A fitter must reach the boards in a robot's pedestal while the robot stands upright and plugged together. Please design the door that closes the back of its drum.

Datum: the drum's axis and the base plate's top; angles count from straight behind. The drum is 270 mm outside and 264 inside, and its opening spans 46 degrees to each side, up to a cover's seam at 232. Behind both edges stand tabs with faces at radius 132 and M3 threads at ±42.5 degrees, 20 and 210 up. A connector panel, 124 wide and 58 high, stands inside the opening with its face 114 from the axis. Its plugs stick out within 53 of the middle and up to 39 high, and must stay clear. The door carries no load but knocks. We build 30 robots a year, for indoor use.

The door has to look like part of the drum, so it gets the same outside radius, 135 mm, in 3 mm white ABS. It is cut flat, about 214 mm wide, and rolled hot to the radius. A gap of 0.3 mm all round lets it drop in without filing.

Four M3 screws through 3.4 mm holes hold it to the tabs; hinges would need room and more parts. The connectors stay on their own panel, so no lead ties the door to the robot.

A notch at the bottom, 120 mm wide at the outside and 54 high, lets the plugs through. The panel behind it is wider by 2 mm on each side and 4 mm higher, so its edges are hidden from straight behind.

CAD program (build123d, mm):

```python
"""Door. Four screws take it off, with the robot whole and upright; a hand then reaches every plug and board. No lead goes to it.
Angles count here from straight ahead, which is -Y: the door's middle is at 180."""

import math
from build123d import *

CLEAR = {2: 2.4, 2.5: 2.9, 3: 3.4}  # ISO 273 medium
DRUM_R = 135
DRUM_WALL = 3
DRUM_TOP = 250
TOP_EDGE_R = 10
FOOT_H = 6
BASE_T = 2
FLOOR = FOOT_H + BASE_T
DRUM_SEAM = DRUM_TOP - TOP_EDGE_R
NOTCH_W, NOTCH_H = 120, 54
DOOR_HALF, DOOR_GAP = 46, 0.3  # the back of the drum is a door, so many degrees to each side
TAB_ANGLES = (DOOR_HALF - 180, 180 - DOOR_HALF)
TAB_ROWS, TAB_SPREAD = (20, 210), 3.5  # heights of its screws, and degrees from the seam


def facing(origin, z, x=None):
    return Plane(origin, x_dir=x, z_dir=z).location


DRUM_SCREWS, DOOR_SCREWS = ([a + math.copysign(TAB_SPREAD, k * a) for a in TAB_ANGLES] for k in (-1, 1))


def drum_place(angle, z, radius=DRUM_R):
    """A place on the drum's wall, with its Z outward; z counts from the base plate."""
    return Rot(0, 0, angle) * facing((0, -radius, z), (0, -1, 0), (1, 0, 0))


def drum_wall(start, arc, low, high):
    with BuildPart() as wall:
        with BuildSketch(Plane.XZ.rotated((0, 0, start - 90))):
            with Locations((DRUM_R, low)):
                Rectangle(DRUM_WALL, high - low, align=(Align.MAX, Align.MIN))
        revolve(axis=Axis.Z, revolution_arc=arc)
    return wall.part


DRUM_H, DOOR_ARC = DRUM_SEAM - FLOOR, 2 * (DOOR_HALF - math.degrees(DOOR_GAP / DRUM_R))

with BuildPart() as door:
    add(drum_wall(180 - DOOR_ARC / 2, DOOR_ARC, DOOR_GAP, DRUM_H - DOOR_GAP))
    with Locations(*[drum_place(a, z) for a in DOOR_SCREWS for z in TAB_ROWS]):
        Hole(CLEAR[3] / 2, 2 * DRUM_WALL)
    with BuildSketch():  # the notch for the rear panel
        Polygon((0, 0), (NOTCH_W, math.sqrt(4 * DRUM_R**2 - NOTCH_W**2)), (-NOTCH_W, math.sqrt(4 * DRUM_R**2 - NOTCH_W**2)), align=None)
    extrude(amount=NOTCH_H, mode=Mode.SUBTRACT)

result = door.part
```
